- Two hinge leaves, 38 mm wide, need a strut between them that stops a case lid at 90° from shut.
- Distances run from the pin's axis, 3.5 mm from each leaf's back. The barrel is 38 mm long and 7 mm across.
- The lid leaf has a channel from 24.0 to 29.3 mm, 4.8 mm high inside. The strut turns here.
- The body leaf has a channel from 15.6 to 36.5 mm, 5.5 mm high inside. The strut slides here.
- Both channels start 1.0 mm above the leaf's back and are open at its side edges. The leaves are pressed shut over the strut.
- Shut, the leaves lie in line and the strut must pass the barrel.
- The load at the stop is 2.5 N m.
- Total width: 55 mm at most.
- The shop can't weld; inside bend radii are at least half the thickness.
- Rain, black hardware; 100,000 a year.

A rectangular wire loop puts a crossbar in each channel and takes its legs round the barrel's ends. It is bent from 3.8 mm C10C steel wire, which leaves 1.0 mm of height to turn in the smaller channel.

At 90° each crossbar sits against its outer wall and back layer, 27.4 and 34.6 mm along the leaves. That puts the bar centres √(35.2² + 28.0²) = 45.0 mm apart. Shut, the sliding bar lies at 17.6 mm, just short of the inner wall.

The loop is 48.5 mm wide, so each leg clears the leaf's edge by 1.45 mm. The strut acts 21.1 mm from the pin and carries 119 N, about 47 MPa at the corners.

The corners have a 1.9 mm inside radius, the shop's limit. The ends butt in the middle of the turning crossbar, hidden in its channel. Zinc goes on first, and black electrocoat after the leaves are closed.

The part in OpenSCAD (millimetres):

```openscad
// Bail. A loop in the XY plane; the pivot crossbar lies on X.

$fn = 96;

SHEET = 1.0;
EYE_D = 5.0; // inside the knuckles
AXIS_Z = SHEET + EYE_D / 2;
SLIDE_OUTER_WALL = 36.5;
PIVOT_OUTER_WALL = 29.3;
WIRE_D = 3.8;
BAIL_WIDTH = 48.5;
BAIL_R = 3.8; // on the wire's centre line, the tightest that it bears
BUTT_GAP = 0.2; // the wire's ends meet inside the short channel
BAR_HEIGHT = SHEET + WIRE_D / 2;
SLIDE_BAR = [0, WIRE_D / 2 - SLIDE_OUTER_WALL, BAR_HEIGHT];
PIVOT_BAR = [0, AXIS_Z - BAR_HEIGHT, AXIS_Z + PIVOT_OUTER_WALL - WIRE_D / 2];
STRUT = PIVOT_BAR - SLIDE_BAR;
BAIL_LENGTH = norm(STRUT); // between the crossbars' centres

leg = (BAIL_WIDTH - WIRE_D) / 2;
end = BUTT_GAP / 2;
eps = 0.01;

module wire(length) {
    cylinder(d = WIRE_D, h = length);
}

// A quarter turn from +X to +Y about the origin
module bend() {
    rotate_extrude(angle = 90)
        translate([BAIL_R, 0])
            circle(d = WIRE_D);
}

// One end of the pivot crossbar, with its leg and both bends
module side() {
    translate([end, 0, 0])
        rotate([0, 90, 0])
            wire(leg - BAIL_R - end + eps);
    translate([leg - BAIL_R, -BAIL_R, 0])
        bend();
    translate([leg, BAIL_R - BAIL_LENGTH - eps, 0])
        rotate([-90, 0, 0])
            wire(BAIL_LENGTH - 2 * BAIL_R + 2 * eps);
    translate([leg - BAIL_R, BAIL_R - BAIL_LENGTH, 0])
        rotate([0, 0, -90])
            bend();
}

union() {
    side();
    mirror([1, 0, 0]) side();

    // Slide crossbar
    translate([BAIL_R - leg - eps, -BAIL_LENGTH, 0])
        rotate([0, 90, 0])
            wire(2 * (leg - BAIL_R + eps));
}
```
